Water and dust must stay out of a battery cell's relief valve, yet gas must leave freely when the valve opens. This part covers the outlets. Datum: the valve cap's top face.

- The cap has a central hole, 4 mm wide and 10 mm deep, and gas outlets between 10.3 and 16.4 mm diameter.
- Round the cap, flush with it, lies a flat plastic ring from 22 to 24.7 mm diameter, the floor of a well 8 mm deep.
- When gas flows the part must give way at once and stay within the well, then return.
- It must pull out by hand for cleaning.
- Outdoors, −20 to 55 °C, with traces of electrolyte vapour.
- One a cell, 100,000 cells a year.

Something that seals lightly, yields to gas and springs back is a rubber umbrella. EPDM stands weather and the vapour. It is compression moulded and parted at the rim's upper edge, so that no flash lies on the lip.

The umbrella is 24.2 mm across, so its lip lands on the flat ring and clears the well's wall. Drawn free, the lip hangs 0.2 mm below the ring, and that is its sealing pressure. The skirt is 1 mm thick and rises to a 7.8 mm hub, which stays inside the outlets' inner edge. Folded up by 45°, the lip still lies within the 8 mm well.

The stem is 7 mm long and 4.4 mm thick, 0.2 mm a side over the hole. Its end tapers to 3.2 mm to start it. A press fit holds it without glue, so it can come out for cleaning. A hand couldn't grip a plain hub, though: its top lies 6 mm down the well, and the lip leaves only 0.25 mm to the wall. So a pull tab stands on the hub, 6 mm wide, 2.5 mm thick and 5 mm high. It ends 1 mm below the well's rim, and leaves 11 mm on either side for finger and thumb.

The model, in build123d:

```python
"""Vent cover. An umbrella, drawn free. Its lip presses on the well's floor against water and dust, and gas folds it up."""

from build123d import *

BLEND = 0.6
SPIGOT_D = 7.8
PEG_BORE = 4
COVER_D = 24.2
COVER_T = 1
COVER_H = 2
COVER_STEM = 7
COVER_PRESS = 0.2
PULL_W = 6
PULL_T = 2.5
PULL_H = 5

stem, hub, lip = PEG_BORE / 2 + COVER_PRESS, SPIGOT_D / 2, COVER_D / 2
with BuildPart() as part:
    with BuildSketch(Plane.XZ):
        Polygon((0, -COVER_STEM), (stem - BLEND, -COVER_STEM), (stem, COVER_T - COVER_STEM), (stem, 0), (hub, 0),
                (hub, COVER_H - COVER_T), (lip - BLEND, -COVER_PRESS), (lip, -COVER_PRESS),
                (lip, COVER_T - COVER_PRESS), (hub, COVER_H), (0, COVER_H), align=None)
    revolve()
    with Locations((0, 0, COVER_H)):  # a tab to pull it out by
        Box(PULL_W, PULL_T, PULL_H, align=(Align.CENTER, Align.CENTER, Align.MIN))

result = part.part
```
